Spindle wanted for the free swivel that carries a surgical camera, made 120 times a year and steam sterilised after each operation. Heights are from the lower end of the sleeve in which it turns. The sleeve holds two dry polymer bushes: 10 mm bore from 0 to 8 mm, and 8 mm bore from 24 to 32 mm. A cap resting on the upper bush's end carries the spindle, held by an M4 screw that reaches 7 mm into it. Below, a 5 mm thick stainless bar with an 8 mm hole has its top face at -24 mm and is joined for good. The camera's centre is at -168 mm on the axis, where a 50 N sideways tug may act.

The tug loads the upper bush with 50 x 172 / 24 = 358 N and the lower one with 408 N, 5 to 6 MPa each, which dry polymer can take at this slow motion.

One turned piece of 316 bears steam and welds to the bar. From below it has a 7.95 mm spigot for the bar's hole, a 13 mm body that gives the weld a square shoulder, then journals of 9.95 and 7.95 mm. The smaller journal is at the top, so the spindle passes the lower bush freely when pushed in. A 2 mm long cone joins the two and avoids a sharp step where bending is high. There the stress is 358 x 18 / 49 = 131 MPa; the spigot, without its weld, would see 146.

The body stops 0.3 mm below the sleeve, so the spindle hangs on its cap and cannot bind. The M4 thread is 9 mm deep, 2 mm more than the screw needs.

The model, in CadQuery:

```python
"""Joint plug. z = 0 lies 27 mm above the sleeve's lower end."""

import cadquery as cq

SLIP = 0.05  # taken off a pilot or a running shaft
PITCH = {3: 0.5, 4: 0.7, 5: 0.8, 6: 1, 8: 1.25, 10: 1.5}
LINER = (12, 10, 8)
SOCKET_Z0 = -27
PLUG_D = 10
PLUG_TOP = 5
SMALL_LINER = (10, 8, 8)
BAR_TOP = -51
BAR_THICK = 5


def tapped(body, d, depth):
    """A blind thread, and its core hole three pitches deeper."""
    return body.cboreHole(round(d - PITCH[d], 1), d, depth, depth + 3 * PITCH[d])


PLUG_SHOULDER = SOCKET_Z0 - 0.3
PLUG_STEP = SOCKET_Z0 + LINER[2]

bar_r = (8 - SLIP) / 2
plug_r = (PLUG_D - SLIP) / 2
small_r = (SMALL_LINER[1] - SLIP) / 2

plug = (
    cq.Workplane("XZ")
    .polyline([
        (0, BAR_TOP - BAR_THICK),
        (bar_r, BAR_TOP - BAR_THICK),
        (bar_r, BAR_TOP),
        (13 / 2, BAR_TOP),
        (13 / 2, PLUG_SHOULDER),
        (plug_r, PLUG_SHOULDER),
        (plug_r, PLUG_STEP),
        (small_r, PLUG_STEP + 2),
        (small_r, PLUG_TOP),
        (0, PLUG_TOP),
    ])
    .close()
    .revolve(360, (0, 0, 0), (0, 1, 0))
)
plug = plug.faces("<Z or >Z").edges("%CIRCLE").chamfer(0.2)
plug = plug.edges(cq.selectors.RadiusNthSelector(-1)).chamfer(0.2)

result = tapped(plug.faces(">Z").workplane(origin=(0, 0, PLUG_TOP)), 4, 9)
```
